- Holds a rover wheel's only bearing, out inside the rim, and covers the shaft coupling. 160 a year.
- Datum: axle at the body wall's outer face; z outward, y up.
- Wall: 3 mm thick here, with a recess 21 across and 1.4 deep on the axle.
- Gearbox behind the wall: six M3 threads on a 31 circle centred at y 7, the first at x 15.5. Screws have 5.7 mm heads.
- Coupling, 17 across, turns from z 4 to 20. Its inner half is already on the shaft when this part goes on.
- Bearing 15 x 24 x 7, sealed, at z 20 to 27; its outer ring's bore is 18.1, and its inner ring turns with the wheel. A 1.2 mm snap ring for 24 mm bores holds it.
- Rim: 56 mm bore from z 10, closed by a web at z 31.
- Wheel's middle at z 37: 20 N up, bumps five times, and 18 N sideways at 60 below the axle. Mud.

The bearing has to sit deep in the rim, so this is a tube on a flange, milled from 6061-T6 and 29.5 long outside the wall, 1.5 short of the web.

The nose is 28 across. That leaves 2 mm round the bearing, and the nearest screw heads clear it by under 0.2, so it cannot grow. Two of the gearbox's six threads lie under the nose; the other four hold the carrier. The flange, 43 across and 4 thick, is centred on the screw circle, not on the axle.

A bump of 100 N at the wheel, with the side force, bends the nose's root by 4.4 N m, about 3 MPa. It pulls the lower screws with roughly 100 N each, which M3 takes easily.

A 20.9 mm spigot centres the carrier in the wall. Its 18.5 mm throat slides over the coupling. The H7 seat ends at a 21.5 mm shoulder, which touches only the outer ring.

The part in build123d (millimetres):

```python
"""Bearing carrier. Its face on the wall is at z = 0. Wall, carrier and the bearing's seals shut the coupling and the gearbox's bush in."""

from math import cos, radians, sin
from build123d import *

M3_CLEAR = 3.4
SKIN = 3
SHAFT_OFFSET = 7
MOTOR_PCD = 31
FLAT_Z = 7
MOTOR_HOLES = [(MOTOR_PCD / 2 * cos(radians(a)), SHAFT_OFFSET + MOTOR_PCD / 2 * sin(radians(a))) for a in range(0, 360, 60)]
MOTOR_SCREWS = MOTOR_HOLES[:4]
DOG_L = 10
DISC_T = 2.4
END_FLOAT = 0.3
DOG_Z = FLAT_Z - SKIN
DISC_Z = DOG_Z + DOG_L + END_FLOAT
HUB_Z = DISC_Z + DISC_T + END_FLOAT
BEARING_D = 24
BEARING_W = 7
GROOVE_W = 1.3
SEAT_GROOVE_D = 24.8
CARRIER_D, CARRIER_T, NOSE_D, CARRIER_H = 43, 4, 28, 29.5
CAVITY_D, THROAT_D, THROAT_Z = 21.5, 18.5, 1  # the shoulder touches the outer ring only
RECESS_D = 21
SPIGOT_PLAY = 0.1
SPIGOT_L = 1.2
LEAD_IN = 0.4
COLLAR_L = 3
SEAT_Z = HUB_Z + COLLAR_L
RING_Z = SEAT_Z + BEARING_W
BELOW = (Align.CENTER, Align.CENTER, Align.MAX)
ABOVE = (Align.CENTER, Align.CENTER, Align.MIN)

with BuildPart() as carrier:
    with Locations((0, SHAFT_OFFSET)):
        Cylinder(CARRIER_D / 2, CARRIER_T, align=ABOVE)
    Cylinder(NOSE_D / 2, CARRIER_H, align=ABOVE)
    Cylinder((RECESS_D - SPIGOT_PLAY) / 2, SPIGOT_L, align=BELOW)
    Hole(THROAT_D / 2)
    for d, z, height in ((CAVITY_D, THROAT_Z, CARRIER_H), (BEARING_D, SEAT_Z, CARRIER_H), (SEAT_GROOVE_D, RING_Z, GROOVE_W)):
        with Locations((0, 0, z)):
            Cylinder(d / 2, height, align=ABOVE, mode=Mode.SUBTRACT)
    rounds = carrier.edges().filter_by(GeomType.CIRCLE).group_by(Axis.Z)
    chamfer([rounds[0].sort_by(SortBy.RADIUS)[-1], rounds[-1].sort_by(SortBy.RADIUS)[0]], LEAD_IN)
    with Locations(*MOTOR_SCREWS):
        Hole(M3_CLEAR / 2)

result = carrier.part
```
